This is the door at a front corner of a plate chimney. The datum is its upright hinge axis; u runs towards the chimney's middle (u = 79) and v back towards the plates.

It turns on 4 mm pins between lugs whose faces are 628 mm apart. Three 0.5 mm washers, one below and two above, and a spring stack 3.2 mm high share that length and give friction.

The chimney's side wall lies at u = 11 to 14. Its front edge is at v = -3, and its outer face is free back to v = 15. The door must stop on this wall both when shut and when opened by 90 degrees. Plates have their front edge at v = -2.7, from u = 15 inwards; the shut door keeps them behind v = -3.5. A pair of doors leaves at least 60 mm open between them.

Hand loads only. One part should serve left and right. 1,200 a year.

Everything that the door does can lie in one constant section, and 1,200 a year use about 750 m of it, so it is an extrusion in 6063, sawn and faced at the ends.

The length is what the lugs leave: 628 - 1.5 - 3.2 = 623.3 mm. A curved leaf, 2 mm thick, runs from a 10 mm hinge barrel to u = 44, which leaves 70 mm between two doors. Two ribs stand on its back. One ends at v = -3.5 and guides the plates; the other ends at v = -3 and meets the side wall's edge when the door is shut. A short tail on the barrel swings round to touch the wall's outer face at 90 degrees, so no separate stops are needed.

The barrel is extruded with a 3.8 mm port. Only its ends are reamed, to 3.97 mm and 13.1 mm deep, for pressed pins. Both ends are alike, so the door turned end for end fits the other side.

CAD program (CadQuery, mm):

```python
"""Door. About its hinge, with z = 0 at half height, so that it serves either side. x runs away from the chimney's middle: x = -u, y = v.

Both ends are faced, and run on bronze washers. Its disc springs press with 140 N at 3.2, and with 110 to 165 N when the parts stray by 0.25."""

import math
import cadquery as cq


def about(middle, size):
    return middle - size / 2, middle + size / 2


def span(pair):
    return abs(pair[1] - pair[0])


def mid(pair):
    return (pair[0] + pair[1]) / 2


tight = 0.03
plate_y = 77
shaft_x, shaft_y = 65, about(plate_y, 87)
side_wall = 3
side_skin = 1.8
side_out = 77
side_front = 34
hollow_x = (shaft_x + side_wall, side_out - side_skin)
hinge_at, hinge_r, door_z, door_edge, door_t, door_tail = (79, 37), 5, (277.5, 900.8), (35, 25.5), 2, 11.5
door_pin = (4, 16)

height = span(door_z)


def FLAT(z):
    """Workplane with x and y."""
    return cq.Workplane("XY", origin=(0, 0, z))


def rectangle(u, v, r):
    """A full-height rib over two spans, with rounded corners."""
    return (
        FLAT(-height / 2)
        .center(mid(u), mid(v))
        .rect(span(u), span(v))
        .extrude(height)
        .edges("|Z")
        .fillet(r)
    )


edge = cq.Vector(*door_edge) - cq.Vector(*hinge_at)
turn = math.radians(18)
meets, belly = cq.Vector(hinge_r * math.sin(turn), -hinge_r * math.cos(turn)), cq.Vector(-20, -9.7)
back = cq.Vector(0, door_t)
tail = math.degrees(math.asin((hinge_at[0] - hollow_x[0] - door_t / 2) / door_tail))

blade = (
    FLAT(-height / 2)
    .moveTo(edge.x, edge.y)
    .threePointArc(belly, meets)
    .lineTo((meets + back).x, (meets + back).y)
    .threePointArc(belly + back, edge + back)
    .close()
    .extrude(height)
)
hub = FLAT(-height / 2).circle(hinge_r).extrude(height)
# meets the side when the door is open
stop = (
    FLAT(-height / 2)
    .transformed(rotate=(0, 0, tail))
    .center(door_tail / 2, 0)
    .slot2D(door_tail + door_t, door_t)
    .extrude(height)
)

part = (
    blade.union(hub)
    .union(stop)
    .union(rectangle(about(-21, door_t), (-9, shaft_y[0] - hinge_at[1]), 0.5))  # guides the plates
    .union(rectangle(about(shaft_x + side_wall / 2 - hinge_at[0], door_t), (-7.8, side_front - hinge_at[1]), 0.5))  # meets the side when it is shut
    .cut(FLAT(-height / 2).circle(1.9).extrude(height))
)
for end in (">Z", "<Z"):
    part = part.faces(end).workplane(origin=(0, 0, 0)).hole(door_pin[0] - tight, door_pin[1] - 2.9)

result = part
```
